Floor of the sealed control box on a tracked vehicle's deck. Datum: the box's centre; x across, y along, in mm.

It must:
- carry welded walls, 230 × 560 outside, and keep water out;
- sit on four rubber mounts with M6 threads at (±108, ±298), fixed from above with the box closed;
- hold six modules by M4 × 8 screws through 3 mm tabs, at (0, -26), (0, 66), (-52, 83), (-52, 161), (45, 83), (45, 161), and at y = 175 and 253 for x = -78, -12 and 68;
- hold two circuit boards on spacers with M3 studs 5 long, at x = ±75 and y = -215, -141, -121 and -47;
- leave nothing sticking out below that could touch the deck, 20 mm down.

The modules weigh about 2 kg. Vibration from engine and tracks is constant. Yearly need: 12.

One flat plate can be floor, mounting panel and feet. I laser-cut it from 5 mm mild steel, tap it and paint it.

The thickness comes from the screws. An M4 × 8 through a 3 mm tab reaches 5 mm, and so do the spacers' studs. Both fill the thread and end flush underneath. Twelve M4 and eight M3 holes are tapped, so no nuts are needed below; the screws and the spacers' studs go in with thread sealant to keep water out.

The plate measures 244 × 630 mm. It stands 7 mm outside the long walls, which leaves a ledge for the weld, and 35 mm beyond each end. The four 6.6 mm mount holes lie on those end ledges, 18 mm outside the walls. The box can therefore be bolted down or lifted off with its lid shut, and these holes never pass the seal. Corners are rounded to 10 mm.

The part in FreeCAD (millimetres):

```python
"""Case base."""

import FreeCAD as App
import Part
from FreeCAD import Vector

CASE = (230, 560, 150)
CASE_BASE_T = 5
CASE_FEET = [(x, y) for x in (-108, 108) for y in (-298, 298)]
BOARD_HOLES = (150, 74)
BOARD_YS = (-178, -84)
MODULES = {  # size, place
    "PLC": ((170, 80, 75), (0, 20)), "Converter": ((74, 66, 32), (-52, 122)), "Fuse box": ((84, 66, 40), (45, 122)),
    "Safety relay": ((24, 66, 90), (-78, 214)), "Radio receiver": ((70, 66, 40), (-12, 214)), "Network switch": ((40, 66, 70), (68, 214)),
}


def corners(size, centre=(0, 0)):
    return [(centre[0] + i * size[0] / 2, centre[1] + j * size[1] / 2) for i in (-1, 1) for j in (-1, 1)]


def holes(points, diameter):
    return [Part.makeCylinder(diameter / 2, CASE_BASE_T + 2, Vector(x, y, -1)) for x, y in points]


def module_screws(name):
    size, (x, y) = MODULES[name]
    return [(x, y + k * (size[1] / 2 + 6)) for k in (-1, 1)]


width, length = CASE[0] + 14, CASE[1] + 70
part = Part.makeBox(width, length, CASE_BASE_T, Vector(-width / 2, -length / 2, 0))
part = part.makeFillet(10, [e for e in part.Edges if abs(e.Length - CASE_BASE_T) < 1e-6])

cutters = holes(CASE_FEET, 6.6)
cutters += holes([p for name in MODULES for p in module_screws(name)], 4)
cutters += holes([p for y in BOARD_YS for p in corners(BOARD_HOLES, (0, y))], 3)

result = part.cut(cutters)
Part.show(result)
```
